The dust filter of a sweeper sits in a steel box on a deck, under a screwed lid. This is the box's side wall, used on both sides. Heights are from the deck's top face.

The front and rear walls are already designed: their inner faces are 260 mm apart, and each is 3 mm thick. At the top, 116 mm up, each has an inward flange across the whole box, reaching 19 mm from its outer face. The side wall's outer face stands 236 mm from the box's centreline. A foam strip lies on the box's rim all round, and the lid squeezes it from 5 to 3.5 mm, so this wall must offer it a level seat.

A frame that reaches 205 mm from the centreline has to lift out upward. Inside, the fan draws down to 1 kPa below the air outside, and any leak wastes suction. 400 are needed each year.

Suction presses on this wall with only 1,000 Pa × 0.26 m × 0.116 m = 30 N. So strength doesn't decide; welding to its neighbours and a flat rim do. I use the same 3 mm S235 as the end walls, laser-cut with one bend.

The wall is 260 mm long and fits between the end walls. Its top bends inward into a 19 mm flange, level with theirs, as the seat for the foam. That leaves 12 mm beside the frame that lifts out.

The flange is only 227 mm long, because the end walls' flanges take up the corners; it stops 0.5 mm short of each. Beyond it the wall ends 3 mm below those flanges, and the weld closes that gap. The wall is symmetrical, so one part serves both sides.

CAD program (CadQuery, mm):

```python
"""Filter box side. The deck's top face is at z = 618."""

import cadquery as cq

SHEET = 3
LENGTH = 1060
PANEL_T = 4
UPPER_DECK_Z = 618
BOX_Y = (790, LENGTH - PANEL_T)
BOX_TOP = 734
BOX_FLANGE = 19


def box_wall(length, flange):
    """A wall of the filter box along x, its outer face at y = 0, with an inward flange on top."""
    bend = 2 * SHEET
    folded = (
        cq.Workplane("YZ", origin=(-flange / 2, 0, 0))
        .moveTo(BOX_FLANGE, BOX_TOP)
        .lineTo(bend, BOX_TOP)
        .tangentArcPoint((0, BOX_TOP - bend), relative=False)
        .lineTo(0, UPPER_DECK_Z)
        .lineTo(SHEET, UPPER_DECK_Z)
        .lineTo(SHEET, BOX_TOP - bend)
        .tangentArcPoint((bend, BOX_TOP - SHEET), relative=False)
        .lineTo(BOX_FLANGE, BOX_TOP - SHEET)
        .close()
        .extrude(flange)
    )
    panel = cq.Workplane("XY", origin=(0, 0, UPPER_DECK_Z)).box(
        length, SHEET, BOX_TOP - bend - UPPER_DECK_Z, centered=(True, False, False)
    )
    return folded.union(panel)


wall = box_wall(BOX_Y[1] - BOX_Y[0] - 2 * SHEET, BOX_Y[1] - BOX_Y[0] - 2 * BOX_FLANGE - 1)

result = wall
```
